After winding, each stator slot of a small 24 V motor is still open towards the turning magnets, and a loose strand could reach them. This piece shuts the slot from inside. Radii are from the motor's axis.

- Slot mouth: 4.3 mm wide.
- Slot liner: its lips' inner faces lie at radius 35.05, where the lined slot is 7.0 mm wide, narrowing to 6.8 mm at radius 34.55.
- Wire reaches radius 33.9.
- Liner length: 27 mm, open at both ends; the piece goes in endways after winding.
- Varnish fixes everything afterwards.
- Winding temperature: about 110 °C.
- Needed: 540,000 a year.

Only 1.15 mm lies between the wire and the liner's lips, so a flat strip does the job. It is die cut from polyester, which insulates and stands 110 °C. At 540,000 a year a plain rectangle also wastes little strip.

A thickness of 0.5 mm is stiff enough to push in endways and still leaves 0.65 mm over the wire. The width is 6.4 mm. That reaches 1.05 mm behind the lip on each side of the 4.3 mm mouth, so the strip cannot come out towards the magnets. It also leaves 0.2 mm a side where the slot is narrowest.

The strip is 27 mm long, like the liner, so no wire is left bare at the ends. Corners of 0.5 mm radius help it to start under the lips without catching the paper.

CAD program (CadQuery, mm):

```python
"""Slot wedge. Slides in under the liner's lips and shuts the slot's mouth."""

import cadquery as cq

LEAD_IN = 0.5
SHEETS = 50
SHEET_T = 0.5
SLOT_TOP = 35.3
STACK_HALF = SHEETS * SHEET_T / 2
LINER_T, WEDGE_T, WEDGE_W = 0.25, 0.5, 6.4          # liner and wedge close round the wire in each slot
CAP_T = 1
CAP_Z = STACK_HALF + CAP_T
WEDGE_X = SLOT_TOP - LINER_T - WEDGE_T

wedge = (
    cq.Workplane("YZ")
    .workplane(offset=WEDGE_X)
    .rect(WEDGE_W, 2 * CAP_Z)
    .extrude(WEDGE_T)
    .edges("|X")
    .fillet(LEAD_IN)
)

result = wedge
```
